Something has to keep the crank on a hand mincer's shaft, and the cook must undo it with wet fingers and no tool. Take the outer face of the crank's hub as z = 0, outward positive.

The hub has a 16 mm square socket right through it, whose rounded corners reach 21 mm across. The shaft's end lies inside, at z = -1, and has an M6 tapped hole 16 mm deep. The part must bear on the hub all round the socket. The hub is 31 mm across.

The shaft's square carries the cranking torque, so this part only sees finger tightening and the odd pull on the crank. It stays outside the meat's path but is washed with everything else. We make 20,000 a year.

The load is small, so mild steel will do, with 8 µm of nickel against washing water. Forging gives a finger-shaped head without machining; collar and shank are then turned.

The head is a flat oval, 27 by 13 mm and 5 mm thick, a good lever for two fingers. It lies in the die's parting plane and leaves it easily. A raised rim, 3 mm wide, surrounds a 2.5 mm web and gives wet fingers an edge.

The collar is 22 mm across, so it covers the socket's corners at 21 mm and bears on the hub all round. It is 3 mm thick.

The M6 shank is 14 mm long: 1 mm bridges the gap to the shaft and 13 mm enters it, clear of the bottom of the hole. A relief, 2 mm wide and 4.6 mm across, lets the thread end before the collar, so that the collar seats flat.

CAD program (OpenSCAD, mm):

```openscad
// Thumb screw.

$fn = 96;

THUMB_M = 6;
THUMB_L = 14;
THUMB_RELIEF = [2, 4.6];
THUMB_COLLAR_D = 22;  // covers the corners of the crank's socket
THUMB_COLLAR_T = 3;
WING_L = 27;
WING_W = 13;
WING_T = 5;
WING_RIM = 3;
WING_WEB = 2.5;
WING_AT = 13;

eps = 0.01;

function arc(centre, radius, from, to, steps = 24) = [
    for (i = [0 : steps])
        let (a = from + (to - from) * i / steps)
            centre + radius * [cos(a), sin(a)]
];

// One end of the wing, from the parting outwards.
module wing_end(taper = 7, round = 1.2) {
    radius = WING_W / 2;
    height = WING_T / 2;
    centre = [
        radius - (height - round) * tan(taper) - round / cos(taper),
        height - round
    ];
    rotate_extrude()
        polygon(concat(
            [[0, 0], [radius, 0]],
            arc(centre, round, taper, 90),
            [[0, height]]
        ));
}

module pocket(taper = 20) {
    radius = WING_W / 2 - WING_RIM;
    depth = (WING_T - WING_WEB) / 2;
    hull()
        for (y = [-1, 1] * (WING_L - WING_W) / 2)
            translate([0, y, 0])
                rotate([0, 90, 0])
                    translate([0, 0, WING_T / 2 - depth])
                        cylinder(
                            h = depth + eps,
                            r1 = radius - depth * tan(taper),
                            r2 = radius + eps * tan(taper)
                        );
}

// The wing lies in the parting, x = 0.
module wing() {
    translate([0, 0, WING_AT])
        difference() {
            hull()
                for (y = [-1, 1] * (WING_L - WING_W) / 2, side = [-1, 1])
                    translate([0, y, 0])
                        rotate([0, side * 90, 0])
                            wing_end();
            for (side = [0, 1])
                mirror([side, 0, 0])
                    pocket();
        }
}

// Shank and collar, turned about z.
module turned(round = 2) {
    r = THUMB_M / 2;
    relief_w = THUMB_RELIEF[0];
    relief_d = THUMB_RELIEF[1];
    collar = THUMB_COLLAR_D / 2;
    neck = WING_AT - WING_W / 2 + 1.5;
    slope = atan2(collar - 2, neck - THUMB_COLLAR_T);
    rotate_extrude()
        polygon(concat(
            [
                [0, -THUMB_L],
                [r - 0.7, -THUMB_L],
                [r, 0.7 - THUMB_L],
                [r, -relief_w],
                [relief_d / 2, -relief_w],
                [relief_d / 2, 0],
                [collar, 0]
            ],
            arc([collar - round, THUMB_COLLAR_T - round * tan(slope / 2)], round, 0, slope),
            [[2, neck], [0, neck]]
        ));
}

union() {
    wing();
    turned();
}
```
